An optical read head must face its disc across 1 mm, within 0.1 mm, yet the disc's height differs from stage to stage, so the space between the head's bracket and its seat comes out anywhere from 0.3 to 1 mm. The part that fills it lies on the bracket's face, 9 × 30 mm, in a bay 30.1 mm wide; two M3 screws pass through it, 11 mm to either side of the bracket's middle. It carries only the clamping force, in dry air, and each of the 300 stages a year takes one, picked after measuring.

Picking by measurement calls for a set, not for one adjustable part. Six thicknesses, 0.3, 0.4, 0.5, 0.6, 0.8 and 1 mm, cover the range. The largest step is 0.2 mm, so the nearest shim is never more than 0.1 mm out. The middle case takes 0.6.

All six share one outline, so one laser program cuts them from stainless 304 sheet, which needs no coating that would add to the thickness. Tumbling takes off the burr, which would otherwise hold the bracket away.

The shim is 9 mm wide like the bracket, and 29.5 mm long, which leaves 0.3 mm at each end of the bay. Its corners have a radius of 1 mm. Two 3.4 mm holes, 22 mm apart, let the M3 screws through and keep the shim in place.

CAD program (build123d, mm):

```python
"""Head shim."""

from build123d import *

CLEARANCE = {2: 2.2, 2.5: 3, 3: 3.4, 4: 4.5}
BRACKET_W = 9
BRACKET_SCREW_PITCH = 22
SHIM_T = 0.6  # sets the head's gap: chosen from 0.3, 0.4, 0.5, 0.6, 0.8 and 1
SHIM_L = 29.5
SHIM_R = 1


def pair(pitch, y=0):
    return [(-pitch / 2, y), (pitch / 2, y)]


BRACKET_HOLES = [(0, y) for y, _ in pair(BRACKET_SCREW_PITCH)]

with BuildPart() as shim:
    with BuildSketch():
        RectangleRounded(BRACKET_W, SHIM_L, SHIM_R)
    extrude(amount=SHIM_T)
    with Locations(*BRACKET_HOLES):
        Hole(CLEARANCE[3] / 2)

result = shim.part
```
